- Holds a stack of filter discs down in a small polypropylene column, so that no liquid slips round their edge.
- Datum: the seat under the stack. The discs are 6.7 mm across and 1.5 thick when free; they must be squeezed to 1.3 at the rim.
- The column's bore is 6.7 up to 1.3 above the seat, widens at 45° to 7.0, stays straight to 3.7, then opens gently to 7.4. The part goes in from above.
- Only the outer 0.45 mm of the seat is a continuous ledge.
- Liquid passes through the middle: ethanol, guanidine salts, water to 70 °C. Nothing may leach.
- The top disc is glass fibre and cuts easily.
- Centrifuging at 17,900 x g pushes the part toward the seat.
- Fed by machine, 10 million a year.

A press fit needs no glue that could leach, and the spin only seats it harder. The ring is 7.1 mm across in the 7.0 bore and 2.4 high. It is injection moulded in medical PP, like the column.

Both ends have a 0.2 mm chamfer at 45°. The lower one lands on the bore's slope and stops the foot 1.3 mm above the seat, so the column sets the squeeze. With a chamfer at each end, it can be fed either way up.

The wall is 0.6 mm. After the chamfer the wall's foot runs from 5.9 to 6.7 mm in diameter, wholly over the ledge, so the rim is pinched against solid plastic.

That wall is thin for ejector pins, so three 1 mm lugs inside give them something to push on. The gate sits in one lug's end, in a pit 0.12 mm deep, so its scar can't stand proud and cut the fibres.

The model, in CadQuery:

```python
"""Ring. Its foot is at z = 0, which lies 1.3 mm above the seat once the ring is pressed in."""

import math
import cadquery as cq

DRAFT = math.tan(math.radians(0.6))
RING_BORE_D = 7  # steps in to the seat's bore, and the step stops the ring
RING_D, RING_H, RING_WALL, RING_CHAMFER = RING_BORE_D + 0.1, 2.4, 0.6, 0.2
LUGS, LUG_D, LUG_R = 3, 1, 2.8
PIT_D, PIT_DEPTH = 0.7, 0.12  # sinks the gate's scar in a lug's end

bore_r, taper = RING_D / 2 - RING_WALL, DRAFT * RING_H
ring = (
    cq.Workplane("XY")
    .circle(RING_D / 2)
    .extrude(RING_H)
    .edges("%CIRCLE")
    .chamfer(RING_CHAMFER)
    .cut(cq.Workplane(obj=cq.Solid.makeCone(bore_r, bore_r - taper, RING_H)))
)

# Lugs, on which the ejector pins push
lug = cq.Solid.makeCone(LUG_D / 2 - taper, LUG_D / 2, RING_H)
lugs = (
    cq.Workplane("XY")
    .polarArray(LUG_R, 0, 360, LUGS)
    .eachpoint(lambda loc: lug.moved(loc))
)
pit = cq.Solid.makeCone(
    PIT_D / 2 - PIT_DEPTH, PIT_D / 2, PIT_DEPTH, pnt=cq.Vector(LUG_R, 0, RING_H - PIT_DEPTH)
)

result = ring.union(lugs).cut(cq.Workplane(obj=pit))
```
